- Covers the place where a 7 mm power lead enters a motor's top, seals it and holds the lead against pull and twist.
- Datum: a point on the top's centreline; x runs rearward, heights are from the top face.
- The lead comes from the front, its centre 5.7 mm high. Its rubber bush, 9.6 mm wide, fills x = -0.8 to 2.65, with a flange 12.6 mm wide at the inner end. Behind it a crimped ferrule, 8 mm thick, has a flange 16.4 x 8.8 x 1 mm at x = 2.65.
- A 1.6 mm gasket below must be squeezed to 1.2 mm.
- Two M2 screws at x = 16, 5.5 mm either side, on seats 0.2 mm deep. They must stay tight for years at about 96 °C.
- Behind x = 18.5 the top falls by 0.6 degrees.
- Wires drop in at x = 9 and 25. An earth screw at x = 8.5, 5.4 mm to one side, stands 3.6 mm high.
- Height limit 15 mm; 20,000 a year.

It is moulded in flame-retardant PBT with 30 percent glass, with 1.5 mm walls and 1 degree of draft. The cover is 28 x 21 mm. The hump over the lead is 10.6 mm high and 13 mm long; the tail behind is only 6.1 mm, enough for the wires and a shorter way for the screws.

Plastic under a screw creeps when hot. The two 3.6 mm holes therefore hold moulded-in steel sleeves 7.5 mm long, which stand on the motor's seats. They carry the clamp force and set the gasket to 1.2 mm. Both screws lie at one x, so two heels near the rear edge keep the cover from tipping. They are 1.27 mm high to reach the falling surface.

The front arch is 9.1 mm wide and squeezes the bush by 0.25 mm a side. Ribs before and behind the ferrule's flange leave it a 1.3 mm slot, which takes pull and push, and the flange's width stops twist.

The model, in FreeCAD:

```python
"""Power lead cover.

x is the brief's, but z = 0 is the cover's rim, 1.2 mm above the motor's top face.
Sizes that end in _AT are from the motor's flange face; the brief's x = 0 lies 44.5 mm behind it.
"""

from math import cos, radians, sin, tan

import FreeCAD as App
import Part
from FreeCAD import Vector

SQUARE = 60
MIDDLE_AT = 58
HOUSING_AT = 63
MIDDLE_L = HOUSING_AT - MIDDLE_AT
STOCK = 0.5
DRAFT = 0.6
POWER_AT, POWER_L, POWER_W, POWER_WALL, POWER_DRAFT = 44.5, 28, 21, 1.5, 1
HUMP_L, HUMP_H, HUMP_TOP_W, HUMP_BEVEL, TAIL_H, RAMP_L, RAMP_W = 13, 10.6, 13, 2, 6.1, 10.5, 5
POWER_SCREW_AT = MIDDLE_AT + MIDDLE_L / 2
POWER_SCREW_Y = 5.5
POWER_LEAD_H = 4.5
BUSH_W = 9.6
BUSH_L = 2.65
BUSH_FLANGE_W = 12.6
BUSH_SQUEEZE = 0.25
FERRULE_D = 8
FERRULE_FLANGE = (16.4, 8.8, 1)
GASKET_T = 1.6
SQUEEZE = 0.4
POWER_RIM = SQUARE + GASKET_T - SQUEEZE
BOSS_D = 5.3
LIMITER_D = 3.6
HEEL_X, HEEL_Y, HEEL = 25.1, 6.5, (1.8, 1.2)  # two heels stand on the falling part of the motor's top and keep the cover from tipping


def lean(depth, angle):
    """How far a drafted wall moves over a depth."""
    return depth * tan(radians(angle))


def side_prism(points, reach):
    """A side view as (x, z), extruded by reach to each side of y = 0."""
    corners = [Vector(x, -reach, z) for x, z in points]
    return Part.Face(Part.makePolygon(corners + corners[:1])).extrude(Vector(0, 2 * reach, 0))


def front_prism(points, length):
    """A front view as (y, z), extruded from x = 0."""
    corners = [Vector(0, y, z) for y, z in points]
    return Part.Face(Part.makePolygon(corners + corners[:1])).extrude(Vector(length, 0, 0))


def rectangle(centre, length, width, radius=0):
    """A level rectangular wire, with rounded corners if there is a radius."""
    a, b = length / 2 - radius, width / 2 - radius
    corners = [(a, b, 0), (-a, b, 90), (-a, -b, 180), (a, -b, 270)]
    if not radius:
        points = [centre + Vector(x, y, 0) for x, y, _ in corners]
        return Part.makePolygon(points + points[:1])
    arcs = []
    for x, y, start in corners:
        points = [centre + Vector(x + radius * cos(radians(start + turn)), y + radius * sin(radians(start + turn)), 0)
                  for turn in (0, 45, 90)]
        arcs.append(points)
    edges = []
    for i, points in enumerate(arcs):
        edges.append(Part.Arc(*points).toShape())
        edges.append(Part.LineSegment(points[2], arcs[(i + 1) % 4][0]).toShape())
    return Part.Wire(edges)


def drafted_block(centre, length, width, height, angle, radius=0):
    """A block that stands on its centre point, its walls leaning in by the angle."""
    inset = lean(height, angle)
    bottom = rectangle(centre, length, width, radius)
    top = rectangle(centre + Vector(0, 0, height), length - 2 * inset, width - 2 * inset, radius - inset if radius else 0)
    return Part.makeLoft([bottom, top], True, True)


def arch(width, height, x):
    """An arch that stands on z = 0, its sides leaning in a little, with the power lead at its centre."""
    right, left = Vector(x, width / 2, height), Vector(x, -width / 2, height)
    arc = Part.Arc(right, Vector(x, 0, height + width / 2), left).toShape()
    sides = Part.makePolygon([left, Vector(x, -width / 2 - 0.3, 0), Vector(x, width / 2 + 0.3, 0), right])
    return Part.Face(Part.Wire([arc] + sides.Edges))


def hump(wall):
    """The power cover's body, or the room in it."""
    half, top = POWER_W / 2 - wall, HUMP_H - wall
    edge, slope = HUMP_TOP_W / 2 - wall / 4, HUMP_BEVEL / ((POWER_W - HUMP_TOP_W) / 2)
    body = drafted_block(Vector(POWER_L / 2, 0, 0), POWER_L - 2 * wall, 2 * half, top, POWER_DRAFT, 0.8)
    body = body.common(front_prism([(-half - 1, 0), (half + 1, 0), (half + 1, top - slope * (half + 1 - edge)), (edge, top), (-edge, top),
                                    (-half - 1, top - slope * (half + 1 - edge))], POWER_L))
    step = [(HUMP_L - wall, top + 1), (HUMP_L - wall + 0.3, TAIL_H - wall), (POWER_L + 1, TAIL_H - wall), (POWER_L + 1, top + 1)]
    return body.cut(side_prism(step, POWER_W)).removeSplitter()


COVER_SCREWS, HEELS = [(POWER_SCREW_AT - POWER_AT, side * POWER_SCREW_Y) for side in (-1, 1)], [(HEEL_X, side * HEEL_Y) for side in (-1, 1)]
HEEL_H = POWER_RIM - SQUARE + lean(POWER_AT + HEEL_X - HOUSING_AT + STOCK, DRAFT)


def power_cover_room():
    """The hollow of the power cover, less its bosses and ribs."""
    ceiling = TAIL_H - POWER_WALL
    room = hump(POWER_WALL)
    for x, y in COVER_SCREWS:
        room = room.cut(Part.makeCone(BOSS_D / 2 - lean(ceiling, POWER_DRAFT), BOSS_D / 2, ceiling, Vector(x, y, 0)))
    # the ramp is cored
    room = room.fuse(drafted_block(Vector(HUMP_L + 0.5, 0, ceiling - 1), 7, 2.2, 3, 2)).removeSplitter()
    # ribs before and behind the ferrule's flange, and over the heels
    ribs = []
    for x, thick, reach in ((BUSH_L - 0.9, 1.5, BUSH_FLANGE_W / 2 + 0.2), (BUSH_L + FERRULE_FLANGE[2] + 0.6, 0.9, FERRULE_D / 2 + 0.6)):
        for y in (reach + 3, -reach - 3):
            ribs.append(drafted_block(Vector(x, y, 0), thick, 6, HUMP_H, -0.6))
    for x, y in HEELS:
        ribs.append(drafted_block(Vector(x - HEEL[0] / 2 + 3 / 2, y, 0), 3, HEEL[1], HUMP_H, -0.6))
    for rib in ribs:
        room = room.cut(rib)
    return room


ramp = [(HUMP_L - 1, TAIL_H - 1), (HUMP_L - 1, HUMP_H - 0.5), (HUMP_L, HUMP_H - 0.5), (HUMP_L + RAMP_L, TAIL_H), (HUMP_L + RAMP_L, TAIL_H - 1)]
ramp_body = side_prism(ramp, RAMP_W).common(
    front_prism([(-RAMP_W / 2, TAIL_H - 1), (RAMP_W / 2, TAIL_H - 1), (RAMP_W / 2 - 0.3, HUMP_H), (0.3 - RAMP_W / 2, HUMP_H)], POWER_L))
part = hump(0).fuse(ramp_body).removeSplitter()
part = part.cut(power_cover_room())
part = part.cut(arch(BUSH_W - 2 * BUSH_SQUEEZE, POWER_LEAD_H, -1).extrude(Vector(POWER_WALL + 2, 0, 0)))
for x, y in COVER_SCREWS:
    part = part.cut(Part.makeCylinder(LIMITER_D / 2, HUMP_H + 2, Vector(x, y, -1)))
for x, y in HEELS:
    part = part.fuse(Part.makeBox(HEEL[0], HEEL[1], HEEL_H, Vector(x - HEEL[0] / 2, y - HEEL[1] / 2, -HEEL_H)))

result = part.removeSplitter()
Part.show(result)
```
